An insect-shaped cat teaser has two wings that should flutter and glitter as it is dragged. Its body is two felt discs, 24 mm across, glued face to face with the wing roots between them. A closed wire eye, 12 mm across outside, lies in the middle of the discs, and they must bond to each other through it. From the discs' centre, with x toward the tow eye, one wing is centred at (−4.4, 15.7) and points 128° from x; its partner is its reflection across x. Cats will bite and tug at it. With two on each teaser, 200,000 are needed a year.

Iridescent PET film is light and springy, and glitters without print. At 0.2 mm, though, it would be too stiff to flutter: dragged at 2 m/s it meets an air pressure of about 2.4 Pa, which would bend the 22 mm that stand free of the felt by only 0.03 mm at the tip. The film is therefore 0.05 mm thick, which bends 64 times as far, about 1.7 mm; whether it flutters enough, and whether it stands up to bites, are still to be tested. A steel-rule die cuts it in one stroke.

The outline is an ellipse of 35 × 18 mm, with no corners outside the discs from which a bite could start a tear. The root lies between the discs, where felt grips both faces of the film. On the side toward the wire eye it is cut to an arc of 6.3 mm radius about the discs' centre. That clears the wire by 0.3 mm, so the film neither rides up on it nor covers the area where the discs bond.

The film is flat and looks much the same from both sides, so the second wing is the same blank turned over, and one die serves both.

CAD program (OpenSCAD, mm):

```openscad
// Wing, drawn about the middle of its ellipse, not the discs' centre; x runs along it, away from the discs.

$fn = 192;

WING_LONG = 35;
WING_WIDE = 18;
FILM_T = 0.05;  // thicker film is too stiff to flutter
WING_X = -4.4;
WING_Y = 15.7;
WING_SWEEP = 128;
EYE_WIRE = 1;
// the wire eye in the middle of the discs: radius to the middle of its wire, and the film's gap to it
ANCHOR_R = 5.5;
ANCHOR_PLAY = 0.3;

module wing() {
    linear_extrude(FILM_T)
        difference() {
            scale([1, WING_WIDE / WING_LONG])
                circle(d = WING_LONG);
            // its root keeps clear of the wire eye
            rotate(-WING_SWEEP)
                translate([-WING_X, -WING_Y])
                    circle(ANCHOR_R + EYE_WIRE / 2 + ANCHOR_PLAY);
        }
}

wing();
```
